A water filter hangs under a rail that crosses a chiller's side opening, where the user unscrews its bowl. Datum: cabinet's mid-length, the back of the door posts' lips, and the top of the end shelves; mm.
- The end walls are 937 apart. Each has a shelf 25 deep and 108 wide, centred 61 inward.
- The lips have 4.8 mm screw holes at ±325 along, 9 below the shelves' top.
- The filter's flat top lies level with the shelves, centred 187 toward the rear and 63.5 inward. Its round head is 111 across near the top, and 116 from 34 down. Its four 4.2 mm screws stand 42 (along) × 44 apart.
- Two tube fittings, 15 across corners, rise from the filter 34 each side of its centre, along the rail.
- Load: about 50 N of filter, water and hose (estimate), and the twist of a hand on the bowl.
- Drips of water and glycol.
- 400 a year.

Shelf to shelf the rail spans 887 mm, with the filter off centre. A flat strip 122 × 2 mm has only 122 × 2³ / 12 = 81 mm⁴, and under 50 N it would sag 50 × 257² × 631² / (3 × 210,000 × 81 × 887) = 29 mm. With both long edges folded down 20 mm the second moment is about 7,600 mm⁴, and the sag falls to about 0.3 mm.

I therefore make it a channel in 2 mm galvanised sheet, laser cut, bent and powder coated. It is 118 mm wide inside and sits astride the 108 mm shelves. The filter's head stands 2.5 mm inward of the rail's centre line, and clears the inner flange by 59 − 2.5 − 55.5 = 1 mm. The outer flange lies against the posts' lips, where two screws bite into 3.2 mm pilot holes and keep the rail from turning with the bowl.

The length of 933 mm leaves 2 mm at each wall. Two 20 mm openings let the tube fittings pass with 2.5 mm around their corners.

The model, in OpenSCAD:

```openscad
// Filter rail.
// x = 0 is the cabinet's mid-length, with the rear toward +x. y = 0 is the rail's centre line,
// 61 inward of the lips' back, which lies toward +y. z = 0 is the rail's top face, 2 above the shelves.
// FILTER and RAIL_Y count y from the cabinet's own centre line.

$fn = 96;

CLEAR_SCREW = 4.8;
PILOT = 3.2;
LENGTH = 940;
WIDTH = 710;
END = LENGTH / 2;
SIDE = WIDTH / 2;
SHEET = 1.5;
BRACKET_T = 2;
INNER = END - SHEET;
FAR_BAY = 334;
REBATE = 22;
FILTER = [187, 268, 1200];
FILTER_SCREWS = corners(42, 44);
FILTER_TAPS = [[34, 0], [-34, 0]];
RAIL_W = 122;
RAIL_H = 20;
RAIL_SCREW_X = FAR_BAY - 9;
RAIL_Y = SIDE - REBATE - SHEET - RAIL_W / 2;
RAIL_SCREW_DROP = 11;
RAIL_OPENING = 20;

half = RAIL_W / 2;
at = [FILTER[0], FILTER[1] - RAIL_Y];
eps = 0.01;

function corners(a, b) = [for (i = [-1, 1], k = [-1, 1]) [i * a / 2, k * b / 2]];

// A block from bottom to top, with its two top corners rounded.
module rounded_top(w, bottom, top, r) {
    hull() {
        for (s = [-1, 1])
            translate([s * (w / 2 - r), top - r])
                circle(r);
        translate([-w / 2, bottom])
            square([w, top - r - bottom]);
    }
}

// The section of a channel, bent to an inside radius of one thickness.
module folded(t, w, h) {
    difference() {
        rounded_top(w, -h, 0, 2 * t);
        rounded_top(w - 2 * t, -h - 1, -t, t);
    }
}

module holes(d, spots, start = -5, end = 5) {
    for (s = spots)
        translate([s[0], s[1], start])
            cylinder(d = d, h = end - start);
}

difference() {
    rotate([90, 0, 90])
        linear_extrude(2 * (INNER - 2), center = true)
            folded(BRACKET_T, RAIL_W, RAIL_H);

    translate([0, half, 0])
        rotate([90, 0, 0])
            holes(PILOT, [for (s = [-1, 1]) [s * RAIL_SCREW_X, -RAIL_SCREW_DROP]]);
    translate(at) {
        holes(CLEAR_SCREW, FILTER_SCREWS);
        holes(RAIL_OPENING, FILTER_TAPS);
    }
}
```
